At a robot's elbow, eleven bolts and a grease plug sit in a round recess on the outside of the arm. They need a cover that keeps dirt out of the bolt heads and comes off for greasing.

What it meets, from the recess's centre:
- Recess 104 mm in diameter, in a painted iron casting. Its cast wall slopes in at the foot, to 102 mm at the pad's level.
- A machined pad in the middle, 63 mm in diameter, with three M3 threads on a 46.8 mm circle.
- Bolt heads on a 78 mm circle, in 18 mm counterbores, 0.5 mm below the pad.
- The grease plug in the centre, 2 mm below the pad.
- The cover carries no load and needs no seal.
- Splashes and wiping; it is in plain view.
- 300 a year.

With no load and a flat pad to lie on, a plain disc does the job. Laser cutting needs no tool, and 5052 aluminium doesn't rust where the paint is chipped.

The disc is 98.8 mm across and covers the counterbores, which reach a radius of 48 mm, with 1.4 mm to spare. Its lower edge clears the sloping foot of the recess's wall by 1.6 mm all round. A disc of 100.8 mm would clear the wall above by as much, but the foot by only 0.6 mm. That is too little for a cast edge and two coats of paint: where the casting is a millimetre out, such a disc rides on the slope and doesn't lie flat. The heads lie below the pad, so the disc needs no dishing.

It is 3 mm thick. The M3 countersinks are 1.75 mm deep and leave 1.25 mm of metal under them, so the screws end flush. Three screws on the 46.8 mm circle hold it, and taking them out uncovers both the bolts and the grease plug.

The model, in CadQuery:

```python
"""Elbow disc."""

import cadquery as cq

CLEAR = {3: 3.4}
RECESS = 104
DISC_T = 3

screw = 3

result = (
    cq.Workplane("XY")
    .circle(RECESS / 2 - 2.6)  # 1.6 clear of the wall's foot, which slopes in by 1 at the pad's level
    .extrude(DISC_T)
    .faces(">Z")
    .workplane(origin=(0, 0, DISC_T))
    .polarArray(0.45 * RECESS / 2, 90, 360, 3)
    .cskHole(CLEAR[screw], 2 * 1.15 * screw, 90)
)
```
